This part supports the sheet in a corner notcher.

- Datum: notch apex at the working surface. "Along" and "out" are measured from either cutting edge; the edges run back from the apex at 45° to each side.
- It rests on a deck 12 mm below the datum and must lie flush with two lower blades, each 0 to 160 along and 0 to 22 out. The deck ends 41 mm out and 157 mm to either side of the apex; the guide bolts' heads, under the table, must stay clear of it.
- Backing blocks and their screws fill 35 to 125 along, out to 42.
- Behind the blades the base's pad is 254 mm wide.
- Screws: M10 countersunk at 180 along, 28 out on each side, and 35 mm in front of the apex.
- It must come off forward with blades and blocks in place.
- Two guides clamp with M6 carriage bolts, 6 mm square neck, and must set notches from 0 to 150 mm. The sheet stops against a guide's long edge; the bolt sits 18 or 46 mm behind it, in one of the guide's two slots.
- Two scales, 180 x 13 x 0.76 mm, with pins 166 mm apart, centred 75 along and 56 out, stay below the surface.
- Support at least 400 x 270 mm. 1,000 a year.

Flushness with the blades settles the thickness: 12 mm, ground on both faces from levelled 12.7 mm S235 plate. The outline, 457 x 305 mm with 20 mm corners, is laser cut, as are the opening and the slots.

The opening follows the blades with about 1 mm to spare, steps out to 45 mm around the backing blocks, and never narrows toward the back. The table can therefore be drawn straight forward once its three screws are out.

Each guide bolt runs in a curved slot of 196 mm radius. At 6.6 mm wide, the slot lets the square neck slide but not turn, so one hand can tighten the knob. Along the cutting edge the slot takes the bolt from 36 to 224 mm. A notch of 0 needs it at 46 mm, and one of 150 mm at 168 or 196 mm, so the whole range can be set.

The scale recesses are 2.2 mm deep: strip and pin head together stand 1.96 mm high, so a sheet slides over them.

The part in OpenSCAD (millimetres):

```openscad
// Table. The origin lies 106 mm straight below the notch apex at the working surface; Y points to the back.

$fn = 96;

SIDES = [-1, 1];
CLEAR = 11;  // M10
DRIVE_HOLE = [2, 7];  // diameter, depth
COUNTERSINK = 23;
// 1/2 in plate, ground on both faces
TABLE_W = 457;
TABLE_D = 305;
TABLE_T = 12;
TABLE_R = 20;
TABLE_Z = 106;
TABLE_BACK = 167;
TABLE_SCREW = [180, 28];
APEX_SCREW = [0, -35];
TABLE_OPENING = [[-1, 1], [-1, 23], [33, 23], [33, 45], [127, 45], [149, 23], [161, 23]];  // lets the table slide off
// for the square neck of DIN 603 M6
TRACK_CENTRE = [10, 140];
TRACK_R = 196;
TRACK_W = 6.6;
TRACK_ENDS = [-66, -8];
SCALE_L = 180;
SCALE_W = 13;
SCALE_AT = [75, 56];
SCALE_PINS = 166;
SCALE_RECESS = 2.2;
SCALE_Z = TABLE_Z - SCALE_RECESS;
DECK_Z = TABLE_Z - TABLE_T;
eps = 0.01;

// A place beside the left (-1) or right (1) cutting edge, with X along the edge.
module on_edge(side, along, out, z = 0) {
    rotate([0, 0, 45 * side])
        translate([side * along, -out, z])
            children();
}

function plan(side, along, out) =
    [side * (along + out) * cos(45), (along - out) * cos(45)];

function polar(r, angle) = r * [cos(angle), sin(angle)];

// The corners of a symmetric outline from those of its right half.
function both_sides(half) = concat(
    half,
    [for (i = [len(half) - 1 : -1 : 0]) if (abs(half[i][0]) > 1e-6) [-half[i][0], half[i][1]]]
);

TABLE_SCREWS = concat([for (s = SIDES) plan(s, TABLE_SCREW[0], TABLE_SCREW[1])], [APEX_SCREW]);
OPENING_EDGE = [for (p = TABLE_OPENING) plan(1, p[0], p[1])];
OPENING = concat(OPENING_EDGE, [[OPENING_EDGE[len(OPENING_EDGE) - 1][0], TABLE_BACK + 20]]);

// Rounds the inner and the outer corners.
module rounded(radius) {
    offset(r = radius) offset(delta = -radius)
        offset(r = -radius) offset(delta = radius)
            children();
}

module table_blank() {
    difference() {
        translate([0, TABLE_BACK - TABLE_D / 2])
            offset(r = TABLE_R)
                square([TABLE_W - 2 * TABLE_R, TABLE_D - 2 * TABLE_R], center = true);
        rounded(1) polygon(both_sides(OPENING));
    }
}

// The right-hand track, an arc slot with round ends.
module track() {
    a0 = TRACK_ENDS[0];
    a1 = TRACK_ENDS[1];
    r = TRACK_W / 2;
    translate(TRACK_CENTRE)
        polygon(concat(
            [for (a = [a0 + 1 : a1 - 1]) polar(TRACK_R + r, a)],
            [for (a = [0 : 5 : 180]) polar(TRACK_R, a1) + polar(r, a1 + a)],
            [for (a = [a1 - 1 : -1 : a0 + 1]) polar(TRACK_R - r, a)],
            [for (a = [180 : 5 : 360]) polar(TRACK_R, a0) + polar(r, a0 + a)]
        ));
}

module slot(length, width) {
    hull()
        for (s = SIDES)
            translate([s * (length - width) / 2, 0])
                circle(d = width);
}

// Through hole with a 90 degree countersink, its top at z = 0.
module countersunk_hole(d, sink) {
    depth = (sink - d) / 2;
    translate([0, 0, -TABLE_T - eps])
        cylinder(h = TABLE_T + 2 * eps, d = d);
    translate([0, 0, -depth])
        cylinder(h = depth + eps, r1 = d / 2, r2 = sink / 2 + eps);
}

module hole(d, depth) {
    translate([0, 0, -depth])
        cylinder(h = depth + eps, d = d);
}

module table() {
    difference() {
        translate([0, 0, DECK_Z])
            linear_extrude(height = TABLE_T)
                difference() {
                    table_blank();
                    track();
                    mirror([1, 0]) track();
                }

        for (s = SIDES)
            on_edge(s, SCALE_AT[0], SCALE_AT[1], SCALE_Z)
                linear_extrude(height = SCALE_RECESS + eps)
                    slot(SCALE_L + 0.5, SCALE_W + 0.5);

        for (p = TABLE_SCREWS)
            translate([p[0], p[1], TABLE_Z])
                countersunk_hole(CLEAR, COUNTERSINK);

        for (s = SIDES, k = SIDES)
            on_edge(s, SCALE_AT[0] + k * SCALE_PINS / 2, SCALE_AT[1], SCALE_Z)
                hole(DRIVE_HOLE[0], DRIVE_HOLE[1]);
    }
}

table();
```
